A spring rod helps to lift a robot's arm by pulling on a crank. The crank bolts to the end of the shoulder reducer's output and turns with it. Heights are from that seat, in mm.

- Reducer: Ø230 recess, 3 deep; six M10 threads on Ø196, at 19°, 41°, 139°, 161°, 259° and 281°.
- Rod: at 180°, 72 from the axis, mid-plane at 33. Its bearing's inner ring is 40 bore and 20 wide, and must be held on. It pulls with up to 20 kN.
- A Ø50 gear hub spins through the centre at up to 4,760 rpm; its seal is 50 × 72 × 12.5.
- A large seal, 230 bore, runs round the outside.
- The housing's wall stands at 50. The motor's seat is a Ø114.3 hole through it, on the axis.

Grease on both sides. 300 a year.

The pull acts beyond the disc's face, so it tries to tip the pin. A separate pin would have only the disc's thickness to hold it, so pin and disc are one piece of C45. The lathe leaves a raised ring, the mill cuts away all of it but the pin, and the pin is ground in an offset fixture.

The disc is Ø229.9 and 21 thick. Its rim centres it in the recess and is the big seal's running face. The hub's seal sits in a Ø72 bore that stops 8 above the seat. Six counterbores sink the M10 heads; the nearest clears the pin's collar by 2 mm.

That collar, Ø54 and 1.7 high, carries the inner ring. The Ø40 pin ends at 47.5, 2.5 short of the wall, with a circlip groove behind the ring. At its root it bears 20 kN × 10.3 mm / 6,283 mm³ = 33 MPa.

The part in CadQuery (millimetres):

```python
"""Crank disc."""

import math
import cadquery as cq

CLEAR = {3: 3.4, 4: 4.5, 5: 5.5, 6: 6.6, 8: 9, 10: 11, 12: 13.5, 16: 17.5, 20: 22}
CAP_HEAD = {3: (5.5, 2.5), 4: (7, 3), 5: (8.5, 4), 6: (10, 5), 8: (13, 6), 10: (16, 8), 12: (18, 10), 16: (24, 14), 20: (30, 17)}  # ISO 4762 head, key
REGISTER = 0.1


def polar(r, angle):
    return r * math.cos(math.radians(angle)), r * math.sin(math.radians(angle))


def groups(d, spread, start):
    """Three groups of screws, one on each post of a reducer's carrier."""
    return [polar(d / 2, start + k * 120 + a) for k in range(3) for a in spread]


BIG_SEAL = (50, 72, 12.5)
CRANK_SEAL = (230, 260, 15)
CRANK_R = 72
CRANK_DISC_T = 21
CRANK_SCREWS = groups(196, (-11, 11), 90)
CRANK_PIN_D, CRANK_PIN_TOP, CRANK_COLLAR = 40, 47.5, (54, 22.7)  # the pin is of one piece with the disc
CRANK_CIRCLIP = (37.5, 43.3, 45.15)  # DIN 983; pliers reach it through the motor's seat

disc = (
    cq.Workplane("XY")
    .circle((CRANK_SEAL[0] - REGISTER) / 2)
    .extrude(CRANK_DISC_T)
    .faces("<Z").edges().chamfer(0.5)
    .faces(">Z").edges().chamfer(1)
    .faces(">Z").workplane()
    .cboreHole(60, BIG_SEAL[1], CRANK_DISC_T - 8)
    .faces(">Z").edges(cq.selectors.RadiusNthSelector(0)).chamfer(0.5)
    .copyWorkplane(cq.Workplane("XY", origin=(0, 0, CRANK_DISC_T)))
    .pushPoints([(x, -y) for x, y in CRANK_SCREWS])
    .cboreHole(CLEAR[10], CAP_HEAD[10][0] + 2, 11)
)

pin = (
    cq.Workplane("XY", origin=(-CRANK_R, 0, CRANK_DISC_T))
    .circle(CRANK_COLLAR[0] / 2)
    .extrude(CRANK_COLLAR[1] - CRANK_DISC_T)
    .faces(">Z").workplane()
    .circle(CRANK_PIN_D / 2)
    .extrude(CRANK_PIN_TOP - CRANK_COLLAR[1])
    .faces(">Z").edges().chamfer(0.5)
)

circlip_groove = (
    cq.Workplane("XY", origin=(-CRANK_R, 0, CRANK_CIRCLIP[1]))
    .circle(CRANK_COLLAR[0] / 2)
    .circle(CRANK_CIRCLIP[0] / 2)
    .extrude(CRANK_CIRCLIP[2] - CRANK_CIRCLIP[1])
)

result = disc.union(pin).cut(circlip_groove)
```
